A washing robot carries an 8 kg battery, 260 × 170 × 130 mm high with 5 mm rounded edges, on the flat aluminium floor of its closed tub. The tray locates the battery on slopes of up to 20° and takes the pull of a bar across its top, which has two M6 knobs 210 apart, in line with the battery's middle. A 4 mm foam pad under the bar should be squeezed by about a third, and then pushes up with at most 525 N.

The battery must lift straight out by two grips, each 20 wide, 90 either side of the middle. Its socket is in one 170-wide end, 100 above its base. From the battery's middle there is room for 150 mm along its length and 118 across. 200 trays a year are needed.

The tray has to hold the battery sideways and give the bar two anchors, without blocking grips or socket. I cut a cross from 2 mm 5052 sheet and fold up its four arms; the flat middle can be spot welded to the floor, and the tray is powder coated with the tub.

The inside is 266 × 176, so the battery drops in with 3 mm of play all round. The end lips rise only to 30 mm, far below the socket. The two side arms are 60 wide, between the grips. They rise to 134.7 and turn outward, which leaves 2.7 mm over the battery for the 4 mm pad.

Each ear takes a pressed-in M6 nut, 105 from the middle. Half the pad's force, 263 N at 16 mm from the wall, bends the 60 × 2 section with 105 MPa, just over half of what 5052-H32 bears before it yields.

The model, in build123d:

```python
"""Battery tray."""

from build123d import *

CLINCH_HOLE = {4: 5.4, 5: 6.4, 6: 8.7}
SHEET_T = 2
GASKET_T = 2.7
BATTERY = (260, 170, 130)
TRAY_PLAY = 3
TRAY_SIDE = 30
TRAY_ARM = 60
TRAY_EAR = 26
TRAY_H = SHEET_T + BATTERY[2] + GASKET_T
TRAY_KNOB = BATTERY[1] / 2 + TRAY_PLAY + TRAY_EAR - 9


def outline(corners):
    """A closed sketch through corners (x, y) or (x, y, radius)."""
    with BuildSketch() as sketch:
        Polygon(*[c[:2] for c in corners], align=None)
        for corner in corners:
            if len(corner) > 2:
                fillet(sketch.vertices().sort_by_distance((*corner[:2], 0))[0], corner[2])
    return sketch.sketch


def folded(points, thickness):
    """The section of a sheet that is folded at an inner radius of one thickness. The metal lies to the right of the line through points."""
    ways = [(Vector(b) - Vector(a)).normalized() for a, b in zip(points, points[1:])]
    rights = [Vector(way.Y, -way.X) for way in ways]
    near, far = [], []
    for k, point in enumerate(points):
        before, after = rights[max(k - 1, 0)], rights[min(k, len(rights) - 1)]
        across = Vector(point) + (before + after) * (thickness / (1 + before.dot(after)))
        radii = ((), ()) if k in (0, len(ways)) else ((thickness,), (2 * thickness,))[::1 if before.cross(after).Z > 0 else -1]
        near.append((*point, *radii[0]))
        far.append((across.X, across.Y, *radii[1]))
    return outline(near + far[::-1])


def mirrored(half):
    """A line from left to right, from its right half."""
    return [(-a, b) for a, b in half[::-1]] + half


half_x, half_y = BATTERY[0] / 2 + TRAY_PLAY, BATTERY[1] / 2 + TRAY_PLAY
with BuildPart() as tray:
    extrude(Plane.XZ * folded(mirrored([(half_x, SHEET_T), (half_x, TRAY_SIDE)]), SHEET_T), amount=TRAY_ARM, both=True)
    extrude(Plane.YZ * folded(mirrored([(half_y, SHEET_T), (half_y, TRAY_H), (half_y + TRAY_EAR, TRAY_H)]), SHEET_T), amount=TRAY_ARM / 2, both=True)
    with Locations((0, -TRAY_KNOB, TRAY_H), (0, TRAY_KNOB, TRAY_H)):
        Hole(CLINCH_HOLE[6] / 2, SHEET_T)

result = tray.part
```
